A rubber band pulls a flat 16 g lithium cell, 45 x 25 x 8 mm, up against the underside of a quadcopter's metal frame plate. The cell lies lengthwise under the centre. It must not touch anything hard, nor slide out in a crash.

In the way, from the frame's centre: four round screw heads, 5 mm across and 2.1 mm high, at x and y = ±13.4; two strands of the 1 mm band, which lie across the plate at x = ±3.6 until the cell is slipped under them; at the rear a cable tie, which stands 0.8 mm below the plate, from x = -17.4 back; and at the front a camera board's slot, which starts at x = 16.1. All of these must stay clear.

Design the spacer that goes between plate and cell, one ahead of the centre and one behind it. That makes 10,000 a year. Pilots change the cell several times an hour.

The soft pouch of the cell needs a cushion that grips, so I use non-slip foam, self-adhesive on the plate's side only. The cell then comes away freely. It is die cut from sheet, which suits a plain flat shape.

The cell is 25 mm wide and reaches over the screw heads, so thickness is the size that matters. At 3 mm the foam stands 0.9 mm proud of the 2.1 mm heads, which is the allowance for squeeze under the band.

Each pad is 8 mm long and 16 mm wide, centred 10 mm from the frame's centre. It covers x = 6 to 14, between the band's strand and the camera's slot, and its corners stay 2.9 mm from the screw heads. The 1 mm corner radii leave no sharp tip to peel.

The part in OpenSCAD (millimetres):

```openscad
// Cell pad, drawn about its own centre, which sits 10 mm ahead of or behind the frame's centre.
//
// The cell's side is at z = 0; the adhesive side, toward the plate, is on top.

$fn = 96;

CORNER_R = 1;
CELL_PAD_L = 8;
CELL_PAD_W = 16;
CELL_PAD_T = 3;

module oblong(length, width) {
    offset(r = CORNER_R)
        square([length - 2 * CORNER_R, width - 2 * CORNER_R], center = true);
}

linear_extrude(height = CELL_PAD_T)
    oblong(CELL_PAD_L, CELL_PAD_W);
```
